Shaft of a flameproof servo motor, 3,000 rpm, 400 a year. Positions in mm rearward from the mounting face.

- Pump coupling: bore 12, hub 17 long, 4 mm key 16 long, M4 end screw; shaft tip at -28.
- Lip seal for 14, in a fixed boss that stands out to -9, in front of a flame path: bore 14.27 from -1.7 to 14.6, gap at most 0.3.
- Front bearing 15 × 32 × 9 at 17; rear bearing 10 × 26 × 8 at 81, held both ways.
- Rotor sheets, bore 16.13, from 30 to 69, with a tab 2.85 wide that reaches in to 7.0 from the axis. A 2.5 thick ring, bore 16.0, shrinks on at each end.
- Angle sensor's rotor: bore 6, 16 long from 91, held by an M3 screw.
- Loads: 245 N sideways at -20, 98 N axial, 1.92 N m.

The lip seal needs a hard track in solvent vapour, which points to stainless 420: turned, hardened at the seal, then ground between centres.

Diameters rise from the tip, 12, 14, 15, to a 19 mm collar, and fall behind it, 16, 13, 10, 6. The front bearing goes on from the front; rotor core, rear bearing and sensor go on from the rear. The collar stops the bearing on one side and the first ring on the other.

The shoulder at -11.5 leaves 16.5 mm for the 17 mm hub, which stands 0.5 mm past the tip, so the end screw's washer clamps it. A shoulder at -10.5 would clear the seal's boss too, but it leaves 17.5 mm: the washer then lands on the shaft's tip and the hub keeps 0.5 mm of end play. The keyway ends at -12, in the shoulder's relief and 0.5 mm short of the shoulder itself. The 14 mm track is ground to h6 and leaves about 0.27 mm in the flame path.

Each ground seat ends in a relief 1.2 wide and 0.25 deep for the wheel. The highest bending stress is in the one just before the front bearing, 13.5 mm across: 245 N × 36 mm / 241 mm³ = 37 MPa, which is low.

A keyway open to the rear takes the sheets' tabs. A circlip groove at 89 holds the rear bearing. The stub is 15.5 mm long, so the screw clamps the 16 mm sensor rotor and not the shaft's end.

The part in build123d (millimetres):

```python
"""Shaft."""

import math
from build123d import *

LEAD_IN, EDGE_BREAK = 0.5, 0.3
PITCH = {3: 0.5, 4: 0.7, 16: 1.5, 44: 1}
DRILL_POINT = 140
STUB_TAP = (3, 8, 10)
SHAFT_TAP = (4, 10, 12)
SEAL_D = 14
FRONT_BEARING = (15, 32, 9, 20.4, 21)  # 6002: bore, outside, width and the edges of its rings
REAR_BEARING = (10, 26, 8, 15.1, 15.7)  # 6000
FRONT_BEARING_AT, REAR_BEARING_AT = 17, 81
BEARING_GRIP = 0.004
SHEET, SHEETS, STACK_FRONT = 0.5, 78, 30
STACK = SHEET * SHEETS
STACK_REAR = STACK_FRONT + STACK
SHAFT_D, SHAFT_TIP, SHOULDER, SHOULDER_BREAK = 12, -28, -11.5, 0.2  # the shoulder holds a 17 long hub clear of the seal's boss and 0.5 past the tip, for the end screw to clamp
KEY_B, KEY_L, KEY_DEPTH, KEY_GRIP = 4, 16, 2.5, 0.03  # JIS B 1301 key 4 x 4 in a P9 keyway, its square end flush with the tip
KEYWAY_W = KEY_B - KEY_GRIP
CENTRES = (5.6, 4)  # 60 degree centres at the front and rear ends
COLLAR_D, CORE_SEAT_D, NECK_D, STUB_D = 19, 16, 13, 6
RING_T = 2.5
PRESS = 0.03
COLLAR_END, CORE_SEAT_END = STACK_FRONT - RING_T, STACK_REAR + RING_T + 1
RELIEF_W, RELIEF_DEPTH = 1.2, 0.25  # for the grinding wheel
CLIP_GROOVE = 9.6
CLIP_SLOT = 1.1
CLIP_AT = REAR_BEARING_AT + REAR_BEARING[2]
STUB_AT, STUB_L, STUB_PLAY = CLIP_AT + 2, 15.5, 0.02
CORE_KEY_B = 3
CORE_KEY_FLOOR = 6.8
DOWN = (Align.CENTER, Align.CENTER, Align.MAX)


def chamfered(corners):
    """Corners (diameter, z) of a turned outline; a third number is that corner's chamfer."""
    points = []
    for k, (d, z, *size) in enumerate(corners):
        if not size:
            points.append((d, z))
            continue
        for other in (corners[k - 1], corners[(k + 1) % len(corners)]):
            share = size[0] / math.hypot((other[0] - d) / 2, other[1] - z)
            points.append((d + (other[0] - d) * share, z + (other[1] - z) * share))
    return points


def half_section(*corners):
    with BuildSketch(Plane.XZ) as section:
        Polygon(*[(d / 2, z) for d, z in chamfered(corners)], align=None)
    return section.sketch


def groove(d, root, front, width):
    """The corners of a groove in a diameter, going rearward."""
    return [(d, front), (root, front), (root, front + width), (d, front + width)]


def point_length(d):
    return d / 2 / math.tan(math.radians(DRILL_POINT / 2))


def drilled_hole(d, depth):
    """A blind hole down from z = 0, with the drill's point."""
    with BuildPart() as hole:
        revolve(half_section((0, 0), (d, 0), (d, -depth), (0, -depth - point_length(d))), Axis.Z)
    return hole.part


def tapped_hole(size, thread, depth):
    """A blind tapped hole down from z = 0."""
    with BuildPart() as hole:
        add(drilled_hole(size - PITCH[size], depth))
        Cylinder(size / 2, thread, align=DOWN)
    return hole.part


FRONT_SEAT_END = FRONT_BEARING_AT + FRONT_BEARING[2]
TRACK_END, SHAFT_END = FRONT_BEARING_AT - 1, STUB_AT + STUB_L
CORE_SEAT, STUB = CORE_SEAT_D + PRESS, STUB_D - STUB_PLAY
FRONT_SEAT, REAR_SEAT = FRONT_BEARING[0] + BEARING_GRIP, REAR_BEARING[0] + BEARING_GRIP
RELIEFS = [(SHAFT_D, SHOULDER - RELIEF_W), (SEAL_D, TRACK_END - RELIEF_W), (FRONT_SEAT, FRONT_SEAT_END - RELIEF_W),
           (CORE_SEAT, COLLAR_END), (REAR_SEAT, REAR_BEARING_AT), (STUB, STUB_AT)]


def centre_depth(d):
    return d / 2 / math.tan(math.radians(30))


tip, track, front_seat, core_seat, rear_seat, stub = (groove(d, d - 2 * RELIEF_DEPTH, at, RELIEF_W) for d, at in RELIEFS)
with BuildPart() as shaft:
    revolve(half_section(
        (0, SHAFT_TIP + centre_depth(CENTRES[0])), (CENTRES[0], SHAFT_TIP), (SHAFT_D, SHAFT_TIP, LEAD_IN), *tip[:3],
        (SEAL_D, SHOULDER, SHOULDER_BREAK), *track[:3], (FRONT_SEAT, TRACK_END, EDGE_BREAK),
        *front_seat[:3], (COLLAR_D, FRONT_SEAT_END, EDGE_BREAK), (COLLAR_D, COLLAR_END, EDGE_BREAK), *core_seat[1:],
        (CORE_SEAT, CORE_SEAT_END, LEAD_IN), (NECK_D, CORE_SEAT_END), (NECK_D, REAR_BEARING_AT, EDGE_BREAK), *rear_seat[1:],
        *groove(REAR_SEAT, CLIP_GROOVE, CLIP_AT, CLIP_SLOT), (REAR_SEAT, STUB_AT, EDGE_BREAK), *stub[1:],
        (STUB, SHAFT_END, EDGE_BREAK), (CENTRES[1], SHAFT_END), (0, SHAFT_END - centre_depth(CENTRES[1]))), Axis.Z)
    with BuildSketch(Plane.XZ.offset(KEY_DEPTH - SHAFT_D / 2)):
        with Locations((0, SHAFT_TIP)):
            SlotOverall(2 * KEY_L, KEYWAY_W, rotation=90)
    extrude(amount=-KEY_B, mode=Mode.SUBTRACT)
    with BuildSketch(Plane.XZ.offset(-CORE_KEY_FLOOR)):  # open at the rear, for the tabs of the rotor's sheets
        with Locations((0, (STACK_FRONT + CORE_SEAT_END) / 2)):
            SlotCenterToCenter(CORE_SEAT_END - STACK_FRONT, CORE_KEY_B, rotation=90)
    extrude(amount=-CORE_KEY_B, mode=Mode.SUBTRACT)
    with Locations(Location((0, 0, SHAFT_TIP), (180, 0, 0))):
        add(tapped_hole(*SHAFT_TAP), mode=Mode.SUBTRACT)
    with Locations((0, 0, SHAFT_END)):
        add(tapped_hole(*STUB_TAP), mode=Mode.SUBTRACT)

result = shaft.part
```
